The lift-off cover of an aquarium chiller has a sunken well through which two water ports rise, and on each port this part, tightened by hand, presses the well's 3 mm floor onto a rubber ring of 44 mm outside diameter, squeezing it from 2 to 1.6 mm. Heights count from the top of that floor on the port's axis: the port's male G1 thread (33.25 x 2.309 mm) runs up to 33.5 mm, a valve's nut takes the space above 17.5 mm, and the hole in the floor is 34.25 mm wide. The well is 154 mm long with round ends and 58 mm wide, with a 1 mm corner radius at the floor, the ports stand 71 mm apart on its centre line, sea water may drip in, and 8,000 pieces are needed a year.

Dripping sea water rules out plain steel, and 8,000 a year carry a mould with an unscrewing core, so the nut is moulded in polypropylene.

The flange is 56 mm across. In the 58 mm well that leaves 1 mm each side, just clear of the corner radius. It overlaps the hole by 10.9 mm all round and reaches 6 mm beyond the rubber ring, so the floor is held flat over the whole seal.

The nut is 13 mm high. That gives 13 / 2.309 = 5.6 turns of thread and leaves 4.5 mm below the valve's nut. The wall outside the thread is about 3.6 mm.

Eight upright ridges stand 1.4 mm proud of the barrel, for wet fingers. Over them the nut measures 43.6 mm. The 7 mm left on each side across the well is too narrow for a fingertip, so thumb and finger grip the nut along the well, where 27 mm is free between the two nuts and 20 mm at the well's end, and turn it in short strokes. The flange slopes outwards and sheds drips.

The part in FreeCAD (millimetres):

```python
"""Cover nut."""

import math

import FreeCAD as App
import Part
from FreeCAD import Vector

DRAFT = 1
G1 = 33.25


def post(d, height, draft=DRAFT):
    return Part.makeCone(d / 2, d / 2 - height * math.tan(math.radians(draft)), height)


profile = [(G1 / 2, 0), (28, 0), (27.9, 2.2), (21.5, 3.4), (20.4, 4.5), (20.2, 13), (G1 / 2, 13)]
points = [Vector(x, 0, z) for x, z in profile]
nut = Part.Face(Part.makePolygon(points + points[:1])).revolve(Vector(0, 0, 0), Vector(0, 0, 1), 360)

first = post(3, 11).translated(Vector(-20.3, 0, 2))
posts = [first.rotated(Vector(0, 0, 0), Vector(0, 0, 1), i * 360 / 8) for i in range(8)]

result = nut.multiFuse(posts).removeSplitter()
Part.show(result)
```
